This plate is the lower of two that cross in a pair of fishing pliers; 200,000 are needed a year, for use in salt water.

Datum: pivot axis; x towards the handles, z = 0 on the sliding face, this plate below. Its handle lies towards -y, its jaw towards +y.

- Pivot post: 4.9 mm round with flats 4.1 mm apart, square to x. The post must turn with this plate.
- Upper plate: 2.2 mm thick. Cutting edge at y = 2.8, x = -11.7 to -22.6. Nose bent up 24° from x = -28.2, inside radius 6 mm; teeth at y = 0, pitch 1.2 mm. At its tip a ring tooth, for opening split rings, passes this jaw's end with a 0.2 mm gap.
- Latch: pivots at (9.2, 8). Shut, it points 53° below +x, and its 4.4 mm wide tab stands 13.3 mm out and must hold this plate against 8 N.
- Opening stop: the latch's round heel, radius 5.4 mm, at 20°.
- Spring plug: 3.3 mm, at (56.2, -9.3).
- Grip locked on the tang.
- Load: 200 N at x = 55, 286 N at the tip.

One blank has to be jaw, blade, latch catch and stop. Stainless 420, 2.2 mm thick, is blanked and bent soft, then hardened to about 52 HRC and ground. Hardened 420 pits where salt water is left on it, so the pliers' instructions must ask for a rinse in fresh water and drying after use. The jaw is 3.0 mm deep 30 mm ahead of the pivot, 9.2 mm along the nose from its end: 286 × 9.2/(2.2 × 3.0²/6) ≈ 800 MPa, a little over half of yield.

The bend starts at x = -23.3, which is 2.2/tan 24° = 4.9 mm nearer the pivot than the upper plate's, so this nose climbs into the same plane.

The cutting edge at y = -0.3 overlaps the other by 3.1 mm and is bevelled to 60° on the underside. A window pierces the jaw behind it.

The pivot hole, 5 mm with flats 4.2 mm apart, turns the post. A horn reaches across the latch's path, with its face 13.2 mm from the latch's pivot, so the tab just passes behind it and catches about 1.8 mm. The notch there is rounded to 1 mm, because the handle's bending load runs past it. A shoulder above the pivot meets the heel at 20°.

CAD program (CadQuery, mm):

```python
"""Lower half. Here z = 0 is the plate's middle plane, so the sliding face lies at z = 1.1, ahead of the bend and behind it alike in the flat blank."""

import math
import cadquery as cq

PLATE = 2.2
KEYWAY_D, KEYWAY_FLATS = 5, 4.2  # the lower half is keyed to the post, so that post and nut turn with it
NOSE_ANGLE, NOSE_R, NOSE_K = 24, 6, 0.43
NOSE_ARC = math.radians(NOSE_ANGLE) * (NOSE_R + NOSE_K * PLATE)
UPPER_BEND_X = -28.2
LOWER_BEND_X = UPPER_BEND_X + PLATE / math.tan(math.radians(NOSE_ANGLE))  # brings both noses into one plane
NOSE_LAG = PLATE * math.tan(math.radians(NOSE_ANGLE / 2))  # how much further along its blank the lower nose lies
RING_X, RING_GAP = -39.1, 0.2  # the ring tooth's face passes the lower jaw's end by less than a small ring's wire
LOWER_END_X = RING_X + RING_GAP - NOSE_LAG
TOOTH_PITCH, FLUTE_R, TEETH = 1.2, 0.8, 4
TOOTH_DEPTH = FLUTE_R - math.sqrt(FLUTE_R**2 - TOOTH_PITCH**2 / 4)
JAW_STOCK = 0.25  # the blank's plain face, out of which the teeth are cut
LOWER_BLADE = [(-26, -0.3), (-12.5, -0.3), (-9.5, -1.7)], 60  # fades out at both ends
RUN_OUT = 0.5  # of the wheel, past each end of a bevel
SEAT, SEAT_D = (56.2, 9.3), 3.8  # for the spring's plug
KEY_HOLES, KEY_HOLE_D = [(36, 14.8), (58.5, 17.3)], 3  # the grip locks through these
RIVET_AT = (9.2, 8)
LATCH_ANGLE = -53
TAB_X = 13.3
HORN_X = TAB_X - 0.1  # the horn's face, which the tab just passes when the jaws are shut


def flipped(points):
    return [(x, -y, *rest) for x, y, *rest in points]


def by_latch(corners):
    """Corners given along and across the shut latch."""
    c, s = math.cos(math.radians(LATCH_ANGLE)), math.sin(math.radians(LATCH_ANGLE))
    return [(RIVET_AT[0] + u * c - v * s, RIVET_AT[1] + u * s + v * c, r) for u, v, r in corners]


def flutes(side):
    """Centres of the flutes across the upper (1) or lower (-1) jaw. They alternate, so that each tooth lands in a flute."""
    x = RING_X - NOSE_LAG * (side < 0)
    return [(x + i * TOOTH_PITCH / 2, side * (FLUTE_R - TOOTH_DEPTH / 2)) for i in range(side > 0, 2 * TEETH + 1, 2)]


TANG_INNER = [(25, 6, 10), (28.3, 6.1, 6), (33.5, 8, 6), (43, 9.1, 10), (51, 9, 1.2), (53.9, 5.9, 1.2), (60, 7.2, 10)]
TANG_OUTER = [(66, 21.2, 40), (48, 22, 50), (29, 16.6, 5), (23.8, 10.9, 6), (18.6, 10.9, 8), (14, 12.7, 4), (10.9, 13.1, 1)]
LOWER_TANG = flipped([*TANG_INNER, (80.8, 16.6, 1), (80.8, 18.7, 1), *TANG_OUTER])
HORN = by_latch([(7.4, -2.35, 1.5), (10.3, -2.35, 1.2), (11.6, 0.6, 0.9), (HORN_X, 0.4, 0.9), (HORN_X, -5.2, 1)])
STOP_SHOULDER = [(-0.4, 7.8, 2), (1.5, 8.2, 0.8), (1.6, 5.7, 1), (5.6, 2.9, 6)]  # meets the latch's heel
LOWER_OUTLINE = [
    (LOWER_END_X, -JAW_STOCK, 0), (LOWER_END_X, 2.8, 0.5), (-24, 5.3, 50), (-5.4, 9.1, 10), *STOP_SHOULDER, *HORN, (20.5, -5.1, 20),
    *LOWER_TANG, (7.6, -11.9, 11), (3, -6.3, 1.2), (-5.5, -6.2, 1.2), (-6.6, -0.3, 2.5), (-22, -0.3, 3),
    (-26.5, 1.3, 10), (-34.4, 1.3, 1.2), (-35.1, -JAW_STOCK, 0)]
BLADE_WINDOW = [(-20.6, 3, 0.7), (-12.6, 5.3, 12), (-5.6, 6.6, 1), (-6.6, 2.9, 1)]
TANG_WINDOW = [(40.6, 14.5, 1), (43.6, 17.1, 3), (54.2, 17.5, 1), (47.8, 12.6, 5)]


def outline(corners):
    """A wire from corners (x, y, radius)."""
    face = cq.Face.makeFromWires(cq.Wire.makePolygon([corner[:2] for corner in corners], close=True))
    for r in sorted({corner[2] for corner in corners} - {0}):
        face = face.fillet2D(r, [v for v in face.Vertices() if any(c[2] == r and math.dist(c[:2], (v.X, v.Y)) < 1e-6 for c in corners)])
    return face.outerWire()


def keyway():
    flats = cq.Workplane("XY").box(KEYWAY_FLATS, 2 * KEYWAY_D, 3 * PLATE)
    return cq.Workplane("XY").cylinder(3 * PLATE, KEYWAY_D / 2).intersect(flats)


def swung(shape, x, share=1):
    """Where the bend that starts at x takes a shape of the flat blank."""
    z = PLATE / 2 + NOSE_R
    return shape.translate((share * NOSE_ARC, 0, 0)).rotate((x, 0, z), (x, 1, z), share * NOSE_ANGLE)


def bent_nose(flat, x):
    ahead = {share: flat.intersect(cq.Workplane("XY", origin=(x - share * NOSE_ARC - 50, 0, 0)).box(100, 100, 100))
             for share in (0, 0.25, 0.5, 0.75, 1)}
    knee = cq.Solid.makeLoft([swung(part.faces(">X").val().outerWire(), x, share) for share, part in ahead.items()])
    behind = flat.cut(cq.Workplane("XY", origin=(x - 50, 0, 0)).box(100, 100, 100))
    return behind.union(cq.Workplane(obj=knee)).union(swung(ahead[1], x))


def bevel(edge, angle, side):
    """What the wheel takes off along an edge that lies in the top (1) or bottom (-1) face."""
    first, *rest, last = (cq.Vector(*point, side * PLATE / 2) for point in edge)
    along = (cq.Vector(*edge[1]) - cq.Vector(*edge[0])).normalized()
    left, through = cq.Vector(0, 0, 1).cross(along), cq.Vector(0, 0, -2 * side * PLATE)
    slope = through + left * (through.Length / math.tan(math.radians(angle)))
    wires = [cq.Wire.makePolygon([p - slope * 0.1, p + slope, p + through - left], close=True)
             for p in (first - along * RUN_OUT, *rest, last + along * RUN_OUT)]
    return cq.Workplane(obj=cq.Solid.makeLoft(wires, True))


def make_lower_half():
    blank = (
        cq.Workplane("XY")
        .add([outline(LOWER_OUTLINE), outline(flipped(TANG_WINDOW)), outline(BLADE_WINDOW)])
        .toPending()
        .extrude(-PLATE)
        .pushPoints(flipped([SEAT])).hole(SEAT_D)
        .pushPoints(flipped(KEY_HOLES)).hole(KEY_HOLE_D)
        .pushPoints(flutes(-1)).hole(2 * FLUTE_R)
        .translate((0, 0, PLATE / 2))
        .cut(keyway())
    )
    return bent_nose(blank, LOWER_BEND_X).cut(bevel(*LOWER_BLADE, 1))


result = make_lower_half()
```
